Cartons of up to 60 kg stand on this shelf of an indoor delivery robot, 150 a year, and the rack is fixed to the robot through it and through a column in front. In mm from the rack's middle (x across, y aft), a deck plate of 428 x 666 with R100 corners lies underneath, its middle at y -30, with a window of 250 x 220 at y -20 and M4 threads at x ±170, y -275, -100, 50 and 225. On top lie 20 mm slotted rails that take M4 nuts, centred on x ±240 and y ±310, and the column's back, to which six M5 screws tie the rack's three front rails, stands at y -320. A sideways push of 200 N at the rack's top, 758 above, brings 152 N m; goods slide on it, so nothing may stand proud.

Goods need a smooth floor and the rack a flat base, so the shelf is a single sheet: 3 mm aluminium 5052, laser cut. At 497 x 637 mm it stays 1.5 mm inside the rack's outline and off the column.

Twelve M4 screws from below hold the rails. Eight from above hold the shelf to the deck. All are countersunk 2.25 mm deep, which fits in 3 mm, so cartons slide over the upper ones, and the lower ones don't lift the shelf off the deck.

The side rails lie outside the deck, so the sheet bends there. If the column takes none of the sideways push, a rail lifts with 152/(0.240 + 0.214) = 335 N, 70 mm from the deck screws. If that spreads over the whole length, the stress is 335 x 70/(637 x 3²/6) = 25 N/mm². The corners reach farthest past the round deck and are the place to test.

The part in CadQuery (millimetres):

```python
"""Bottom shelf."""

import cadquery as cq

SIDES = (1, -1)


def quad(x, y, about=(0, 0)):
    return [(about[0] + a * x, about[1] + b * y) for b in SIDES for a in SIDES]


CLEAR = {3: 3.4, 4: 4.5, 5: 5.5, 6: 6.6, 8: 9}
COUNTERSINK = {4: 9, 8: 18}  # ISO 10642
PROFILE = 20
RACK_W = 500
RACK_L = 640
RACK_FRONT = -290
SHELF_T, SHELF_INSET, SHELF_R = 3, 1.5, 2  # the edges are deburred by hand and drawn sharp
RACK_Y = RACK_FRONT + RACK_L / 2
RACK_X, RACK_END = (RACK_W - PROFILE) / 2, (RACK_L - PROFILE) / 2
SIDE_NUTS, CROSS_NUTS = (-260, 0, 260), (-190, 0, 190)
SHELF_SCREWS = [(s * RACK_X, y) for s in SIDES for y in SIDE_NUTS] + [(x, s * RACK_END) for s in SIDES for x in CROSS_NUTS]
DECK_SCREWS = quad(170, 250, (0, 5)) + quad(170, 75, (0, 5))


def moved(points, by):
    return [(x + by[0], y + by[1]) for x, y in points]


SHELF = (RACK_W - 2 * SHELF_INSET, RACK_L - 2 * SHELF_INSET)
SHELF_DECK_SCREWS = moved(DECK_SCREWS, (0, -RACK_Y))

shelf = (
    cq.Workplane("XY")
    .box(*SHELF, SHELF_T, centered=(True, True, False))
    .edges("|Z")
    .fillet(SHELF_R)
    .faces("<Z")
    .workplane(origin=(0, 0, 0))
    .pushPoints(SHELF_SCREWS)
    .cskHole(CLEAR[4], COUNTERSINK[4], 90)
    .faces(">Z")
    .workplane(origin=(0, 0, SHELF_T))
    .pushPoints(SHELF_DECK_SCREWS)
    .cskHole(CLEAR[4], COUNTERSINK[4], 90)
)

result = shelf
```
